Rear half of a small camera housing that the user tilts through 90° by hand. Datum: the middle of the tilt axis, camera level.

The front half meets this one on the upright plane through the axis. Its rim is 12 mm high and 18 wide, with 2.5 mm corners, and it has 1.1 mm pilot holes 6.1 mm each side of centre. Its inner pillars begin 4.35 mm from centre. The camera module, 8.5 mm square, has its back 1.8 mm ahead of the plane and must be kept forward. Its flat cable, 6 x 0.2 mm, leaves rearward 3.8 mm below the axis.

Cheeks on the drone's body, from 10.3 to 11.8 mm each side, have round seats of 4.7 mm. On each axle a foam washer, 10.5 mm across and 2 thick, is squeezed to 1.3 mm between housing and cheek; its friction holds the tilt. Body walls lie 9 mm behind the axis and 8.5 mm above it. Two stops for the front half reach closer: the upper one's near edge lies 5 mm ahead of the axis and 6 above it, the lower one's 6 mm behind and 6 below. Only finger force acts. 300,000 a year.

Splitting the housing on the tilt axis lets each half carry half of both axles, so neither mould needs a side core. The axles are 4.5 mm across, 0.2 under their seats, and end just outside the cheeks.

ABS, moulded, suits the volume. The half is 5 mm deep, so its furthest corner swings at less than √(5² + 6²) = 7.8 mm and clears the 8.5 mm above. The 0.5 mm chamfer round its back brings that corner in to √(4.5² + 6²) = 7.5 mm, so it also passes the upper stop's edge, at 7.8 mm, with 0.3 to spare. Walls are about 1.1 mm.

Two 1.4 mm tapping screws enter from behind. Their heads are sunk in pillars, down to a seat 0.9 mm thick, so that 4 mm screws reach well into the front half. Two ribs pass the parting plane by 1.7 mm. They stop 0.1 mm short of the module and keep it forward, and they locate the front half between its pillars. A 7 x 1.2 mm slot lets the flat cable out.

CAD program (build123d, mm):

```python
"""Camera back. The origin is the middle of the tilt axis; z is the line of sight, x points down."""

from functools import cache
from math import radians, tan
from build123d import *

ADD = Mode.ADD
CUT = Mode.SUBTRACT
SIDES = (1, -1)
WALL = 0.9
DRAFT = 0.6
SLIP = 0.1
SMALL_SCREW = dict(d=1.4, head=2.7, high=1.16, pilot=1.1, clear=1.6, boss=3.2)  # cross-head tapping screw ST1.4
BOX_Y = 14.7
CAMERA_SIZE = (12.0, 18.0)
CAMERA_BACK = 5.0
CAMERA_FRONT = 8.5
AXLE_D = 4.5
CHEEK_Y = (10.3, 11.8)
CAMERA_SCREW_Y = 6.1
MODULE_SIDE = 8.5
MODULE_BASE = 2.8
BARREL_LENGTH = 3.0
RIBBON_WIDTH = 7.0


def flip(points, side):
    return [(x, side * y) for x, y in points]


def box(x0, x1, y0, y1):
    return [(x0, y0), (x1, y0), (x1, y1), (x0, y1)]


def sketch(points, arcs=()):
    """A face in XY through the points; those whose number is in `arcs` are the middles of arcs."""
    n, edges = len(points), []
    for k in (k for k in range(n) if k not in arcs):
        if (k + 1) % n in arcs:
            edges.append(Edge.make_three_point_arc(points[k], points[(k + 1) % n], points[(k + 2) % n]))
        else:
            edges.append(Edge.make_line(points[k], points[(k + 1) % n]))
    face = Face(Wire(edges))
    return face if face.normal_at().Z > 0 else -face


def rounded(length, width, r, at=(0, 0)):
    with BuildSketch() as shape:
        with Locations(at):
            SlotOverall(length, width) if 2 * r == width else RectangleRounded(length, width, r)
    return shape.face()


def prism(shape, z0, z1, mode=ADD, draft=None):
    """Extrudes an outline from z0 to z1. It narrows toward z1: by the usual draft if it is over 3 high."""
    face = (sketch(shape) if isinstance(shape, list) else shape).moved(Location((0, 0, z0)))
    draft = (DRAFT if abs(z1 - z0) > 3 else 0) if draft is None else draft
    solid = Solid.extrude(face, (0, 0, z1 - z0))
    if draft:
        solid = solid.draft([f for f in solid.faces() if abs(f.normal_at().Z) < 0.5], Plane((0, 0, z0), z_dir=(0, 0, z1 - z0)), draft)
    add(solid, mode=mode)


def boss(at, d, z0, z1, mode=ADD, draft=None):
    """A round boss or hole, d across at z0, drafted like a prism."""
    draft = (DRAFT if abs(z1 - z0) > 3 else 0) if draft is None else draft
    end = d - 2 * abs(z1 - z0) * tan(radians(draft))
    with Locations((*at, (z0 + z1) / 2)):
        if draft:
            Cone(*((d / 2, end / 2) if z1 > z0 else (end / 2, d / 2)), abs(z1 - z0), mode=mode)
        else:
            Cylinder(d / 2, abs(z1 - z0), mode=mode)


CAMERA_WALL = CAMERA_FRONT - WALL
MODULE_BACK = CAMERA_WALL - BARREL_LENGTH - MODULE_BASE


def camera_room():
    return rounded(CAMERA_SIZE[0] - 2.4 * WALL, CAMERA_SIZE[1] - 2.4 * WALL, 1.3)


def camera_axles(way):
    """The halves of the two axles that lie on one side of the housing's parting face."""
    with Locations(Rotation(90, 0, 0)):
        Cylinder(AXLE_D / 2, 2 * CHEEK_Y[1] + 0.6)
    prism(box(-AXLE_D, AXLE_D, -BOX_Y, BOX_Y), 0, -way * AXLE_D, CUT, 0)


RIBBON_SLOT_X = CAMERA_SIZE[0] / 2 - 2.2


@cache
def make_camera_back():
    floor = 1.2 * WALL - CAMERA_BACK
    with BuildPart() as half:
        camera_axles(-1)
        with BuildPart() as cup:
            prism(rounded(*CAMERA_SIZE, 2.5), 0, -CAMERA_BACK)
            chamfer(cup.edges().group_by(Axis.Z)[0], 0.5)
        with BuildPart(mode=CUT):
            prism(camera_room(), 0, floor)
            for side in SIDES:
                prism(flip(box(-2.55, 2.55, CAMERA_SCREW_Y - 2.55, CAMERA_SIZE[1] / 2), side), floor, 0, CUT)
        for side in SIDES:
            boss((0, side * CAMERA_SCREW_Y), SMALL_SCREW["head"] + 0.3, -CAMERA_BACK, -WALL, CUT)
            boss((0, side * CAMERA_SCREW_Y), SMALL_SCREW["clear"], -WALL, 0, CUT)
            prism(flip(box(-2.0, 2.0, 2.8, MODULE_SIDE / 2 - SLIP), side), floor, MODULE_BACK - SLIP)  # they hold the module forward and locate the front half
        prism(rounded(1.2, RIBBON_WIDTH, 0.4, (RIBBON_SLOT_X, 0)), floor, -CAMERA_BACK, CUT)
    return half.part


result = make_camera_back()
```
